A stack of figure wheels in a stroke counter must be kept closed and lightly braked, so that no wheel drifts when the machine shakes. Datum: shaft axis and the inner face of the end cap. The last wheel's hub ends 0.325 mm from that face, and tolerances move it by up to 0.18 mm either way. The hub's end is a ring, 2.8 mm outside, and turns slowly. The shaft is 1.95 mm thick and rocks. The cap is flat out to 9.5 mm radius. The force should stay between 0.03 and 0.12 N over the whole tolerance, because more of it makes the carries heavy. No grease, −20 to +55 °C, 4 million counts. One for each counter, 100,000 a year.

The tolerance is more than half the gap, so the spring has to be soft and well deflected. I use a bowed strip of stainless spring steel, 0.05 mm thick and 4 mm wide, stamped and formed. Its flat middle, 3.6 mm long, bears on the hub, and two 6.5 mm wings stand on the cap.

The middle isn't clamped: it rests on the ring's outer edge, 1.4 mm from the axis, and bends along with the wings. The tips stand 8.34 mm out, which makes the lever 6.94 mm, and with its hole each half of the middle gives like 2.2 mm of full strip. For 0.035 N each, a tip so moves 0.035 × 6.94² × (6.94/3 + 2.2)/(193,000 × 4 × 0.05³/12) = 0.95 mm, and it is formed that much higher than it sits. With 0.18 mm more or less room the total runs from about 0.06 to 0.08 N. When fitted, the wings slope 2.4° and rise 0.275 mm.

The bends have a 1 mm radius, and the wing tips have 0.5 mm corners so that they don't dig into the cap. A 2.1 mm hole clears the rocking shaft.

The part in FreeCAD (millimetres):

```python
"""Drag spring. The flat middle bears on the last wheel's hub; the tips of the wings stand on the end cap.

Drawn as fitted; as formed, the tips stand 0.95 mm higher. Z = 0 is the hub's end, and +Z points to the end cap.
"""

from math import asin, cos, degrees, radians, sin
import FreeCAD as App
import Part
from FreeCAD import Vector

FINE_PLAY = 0.05
WINDOW_Z = 10.1
CAP_T = 1
WHEELS = 5
WHEEL_PITCH = 3.2
WHEEL_W = 2.95
WHEEL_Z = [WINDOW_Z + ((WHEELS - 1) / 2 - i) * WHEEL_PITCH - WHEEL_W / 2 for i in range(WHEELS)]  # left faces, units first
CARRY_W, LOCK_W, WEB_T = 0.6, 0.6, 0.8  # from the left face: carry lug, locking groove, web
RIVET_HEAD_H = 0.1
CARRIER_T = 0.15
CARRIER_Z = CARRY_W + LOCK_W + WEB_T + RIVET_HEAD_H + FINE_PLAY  # from the left face of the wheel that it lies in
HUB_END = CARRIER_Z + CARRIER_T - WHEEL_PITCH  # each hub reaches left to the next carrier
DRAG_T, DRAG_W, DRAG_FLAT, DRAG_WING, DRAG_BEND_R = 0.05, 4, 3.6, 6.5, 1
DRAG_HOLE_D, DRAG_CORNER_R = 2.1, 0.5
DRAG_Z = WHEEL_Z[-1] + HUB_END
END_PLAY = DRAG_Z - DRAG_T - CAP_T
DRAG_BEND = degrees(asin(END_PLAY / DRAG_WING))

outer_r = DRAG_BEND_R + DRAG_T


def bend_point(radius, angle):
    """Point on the bend, at an angle in degrees from the end of the flat."""
    a = radians(angle)
    return Vector(DRAG_FLAT / 2 + radius * sin(a), -DRAG_W / 2, outer_r - radius * cos(a))


wing = Vector(cos(radians(DRAG_BEND)), 0, sin(radians(DRAG_BEND))) * DRAG_WING

outer_start, outer_mid, outer_end = [bend_point(outer_r, a) for a in (0, DRAG_BEND / 2, DRAG_BEND)]
inner_start, inner_mid, inner_end = [bend_point(DRAG_BEND_R, a) for a in (0, DRAG_BEND / 2, DRAG_BEND)]
middle_bottom = Vector(0, -DRAG_W / 2, 0)
middle_top = Vector(0, -DRAG_W / 2, DRAG_T)

profile = Part.Wire([
    Part.LineSegment(middle_bottom, outer_start).toShape(),
    Part.Arc(outer_start, outer_mid, outer_end).toShape(),
    Part.LineSegment(outer_end, outer_end + wing).toShape(),
    Part.LineSegment(outer_end + wing, inner_end + wing).toShape(),
    Part.LineSegment(inner_end + wing, inner_end).toShape(),
    Part.Arc(inner_end, inner_mid, inner_start).toShape(),
    Part.LineSegment(inner_start, middle_top).toShape(),
    Part.LineSegment(middle_top, middle_bottom).toShape(),
])
half = Part.Face(profile).extrude(Vector(0, DRAG_W, 0))

# the short edges at the tip
corners = [e for e in half.Edges if e.CenterOfMass.x > DRAG_WING and e.Length < DRAG_CORNER_R]
half = half.makeFillet(DRAG_CORNER_R, corners)

spring = half.fuse(half.mirror(Vector(0, 0, 0), Vector(1, 0, 0))).removeSplitter()
spring = spring.cut(Part.makeCylinder(DRAG_HOLE_D / 2, DRAG_T))

result = spring
Part.show(result)
```
